In the mist basin a float has to open the tank's valve as the level falls, and this part links the two. From the pivot, a 4 mm pin, the valve's stem ends 16 mm to the front and 17 mm above, and needs 1.7 N upward. An M4 thumb screw under it takes up 4 mm of scatter either way. The float is 52 mm across and 44 mm long, weighs 50 g, is tapped M4 in one end, and belongs 80 mm to the rear and 20 mm up, adjustable by 6 mm. The pivot fork has a slot 8.6 mm wide and 16 mm long, with its floor 6.5 mm below the pin, and must stop the swing at 10 degrees each way. The basin's floor is 29 mm below the pin. It lives in disinfectant; 200 a year.

The lever ratio gives the force: 0.49 N of float x 80 / 16 = 2.5 N, against the 1.7 N needed. Loads this small let me cut it from 8 mm polypropylene plate, which the disinfectant doesn't attack and which runs in the slot with 0.6 mm of play.

Round the pivot the bar is 10 mm high. Its lower edge then meets the ends of the slot's floor at 10 degrees, so the fork is the stop in both directions. The pivot hole is 4.2 mm.

The tail is tapped M4 from above for the thumb screw, with 2 mm of plastic on each side. The arm cranks up to a pad with three 4.5 mm holes, 6 mm apart, which set the level. In the lowest hole, at full droop, the float still clears the basin's floor by about 3 mm. All outside corners have a 3 mm radius.

The model, in FreeCAD:

```python
"""Float lever. As the float sinks, the tappet in the tail lifts the poppet."""

import FreeCAD as App
import Part
from FreeCAD import Vector

CLEAR = {3: 3.4, 4: 4.5, 5: 5.5, 6: 6.6}  # clearance holes, ISO 273 medium
LEVER_W = 8
LEVER_H = 10
LEVER_TAIL = 16
FLOAT_ARM = (80, 20)
FLOAT_STEP = 6  # three holes for the float set the level
PIN_D = 4

(arm, rise), h = FLOAT_ARM, LEVER_H / 2
low, high = rise - h - FLOAT_STEP, rise + h + FLOAT_STEP
outline = [(-LEVER_TAIL - 8, -h), (20, -h), (arm - 14, low), (arm + 7, low), (arm + 7, high), (arm - 7, high), (arm - 20, low + 9), (20, h), (-LEVER_TAIL - 8, h)]
points = [Vector(-LEVER_W / 2, y, z) for y, z in outline]
lever = Part.Face(Part.makePolygon(points + points[:1])).extrude(Vector(LEVER_W, 0, 0))
lever = lever.makeFillet(3, [e for e in lever.Edges if e.BoundBox.XLength > LEVER_W / 2])

X = Vector(1, 0, 0)
holes = [Part.makeCylinder(PIN_D / 2 + 0.1, LEVER_W + 2, Vector(-LEVER_W / 2 - 1, 0, 0), X)]
for step in (-FLOAT_STEP, 0, FLOAT_STEP):
    holes.append(Part.makeCylinder(CLEAR[4] / 2, LEVER_W + 2, Vector(-LEVER_W / 2 - 1, arm, rise + step), X))
holes.append(Part.makeCylinder(2, LEVER_H + 2, Vector(0, -LEVER_TAIL, -h - 1)))
lever = lever.cut(holes)

result = lever
Part.show(result)
```
